A beam beside a palletizing robot marks where a pallet ends its run, and it stands out from a flange on the robot's base. Distances count from that flange. The pallet touches the beam from the flange out to 794 mm, with wooden blocks and a bearer that lie 22 to 122 mm above the floor; the beam's axis is 82 mm up. A hand truck may push with 1 kN at the outer edge. An M12 × 1 sensor looks at the pallet's corner block from 57 mm, 5 mm below the axis. A safety scanner's bracket, 90 mm wide, is screwed on top with two M6 at 835 and 879 mm. The scanner's cable enters at the back at 767 mm through a 24 mm grommet and runs inside to the base. One per cell, 120 cells a year.

It is a cantilever that also serves as a cable duct, so a closed tube fits both jobs. I take S235 square tube, 50 × 50 × 6 mm, sawn to 902 mm. It ends flush with the scanner's bracket, and is drilled, welded to its flange and powder coated.

With the axis at 82 mm the tube spans 57 to 107 mm above the floor, rounded corners included, and so lies behind both the blocks and the lower edge of the bearer.

At the root, 1 kN × 794 mm gives about 64 MPa. The sensor's holes weaken the two most stressed walls, and there it is about 76 MPa, a third of yield.

The 6 mm wall also takes threads: M6 in the top for the bracket, and M12 × 1 in the rear wall for the sensor. The front wall has a 12.5 mm clear hole, so the lens can sit behind the face that the pallet strikes.

The model, in build123d:

```python
"""Right pallet stop. z runs outward from the flange, y points up and x away from the pallet.

STOP_END, STOP_CABLE_X and PALLET_SENSOR_X count from the middle of the robot's base, which lies 303 behind the flange's face.
"""

import math
from build123d import *

DECK_W = 556
SIDE_T = 10
BEAM = 50
STOP_END = 1205
STOP_WALL = 6
STOP_R = 9
STOP_FLANGE = (92, 110, 15)
STOP_CABLE_D, STOP_CABLE_X = 24, 1070
STOP_START = DECK_W / 2 + SIDE_T + STOP_FLANGE[2]
PALLET_SENSOR_X = 360
PALLET_SENSOR_DROP = 5  # below the middle of the stop, so that a scanner's M12 plug passes over it
SIDE_BRACKET = dict(width=90, reach=104, scanner=(-58, 104), turn=45, screws=(-22, 22))  # the blind quarter lies on the pallet; the field runs down its outer side and along its back


def tan(degrees):
    return math.tan(math.radians(degrees))


def frame(origin, z, x=None):
    return Plane(origin, x_dir=x, z_dir=z).location


def profile(*corners):
    """The half section of a turned piece, from corners (diameter, z) or (diameter, z, chamfer)."""
    spots, points = [Vector(c[0] / 2, c[1]) for c in corners], []
    for k, (corner, spot) in enumerate(zip(corners, spots)):
        sides = (spots[k - 1], spots[(k + 1) % len(spots)])
        points += [spot + (side - spot).normalized() * corner[2] for side in sides] if corner[2:] else [spot]
    with BuildSketch(Plane.XZ) as section:
        with BuildLine():
            Polyline(points, close=True)
        make_face()
    return section.sketch


def cut(places, *corners):
    """Sinks one hole of the given half section at each place."""
    tool = Solid.revolve(profile(*corners).face(), 360, Axis.Z)
    with Locations(places):
        add(tool, mode=Mode.SUBTRACT)


def drilled(places, d, depth, point=False):
    cut(places, (0, 0), (d, 0), (d, -depth), (0, -depth - point * d / 2 * tan(31)))


def box_section(width, height, wall, radius=None):
    radius = radius or 2 * wall
    with BuildSketch() as section:
        RectangleRounded(width, height, radius)
        RectangleRounded(width - 2 * wall, height - 2 * wall, radius - wall, mode=Mode.SUBTRACT)
    return section.sketch


SIDE_BRACKET_X = SIDE_BRACKET["width"] / 2 - STOP_END


def stop_back(side, x, drop=0):
    """A place on the beam before it is mirrored: side -1 is its back, and 1 the face that the pallet strikes."""
    return frame((side * BEAM / 2, -drop, x - STOP_START), (side, 0, 0))


def make_pallet_stop():
    with BuildPart() as beam:
        extrude(box_section(BEAM, BEAM, STOP_WALL, STOP_R), STOP_END - STOP_START)
        drilled([frame((0, BEAM / 2, -SIDE_BRACKET_X - x - STOP_START), (0, 1, 0)) for x in SIDE_BRACKET["screws"]], 6, STOP_WALL)  # tapped through
        drilled(stop_back(-1, STOP_CABLE_X), STOP_CABLE_D, STOP_WALL)
        drilled(stop_back(-1, PALLET_SENSOR_X, PALLET_SENSOR_DROP), 12, STOP_WALL)  # M12 x 1
        drilled(stop_back(1, PALLET_SENSOR_X, PALLET_SENSOR_DROP), 12.5, STOP_WALL)
    return beam.part


with BuildPart() as beam:
    add(mirror(make_pallet_stop(), Plane.YZ, mode=Mode.PRIVATE))

result = beam.part
```
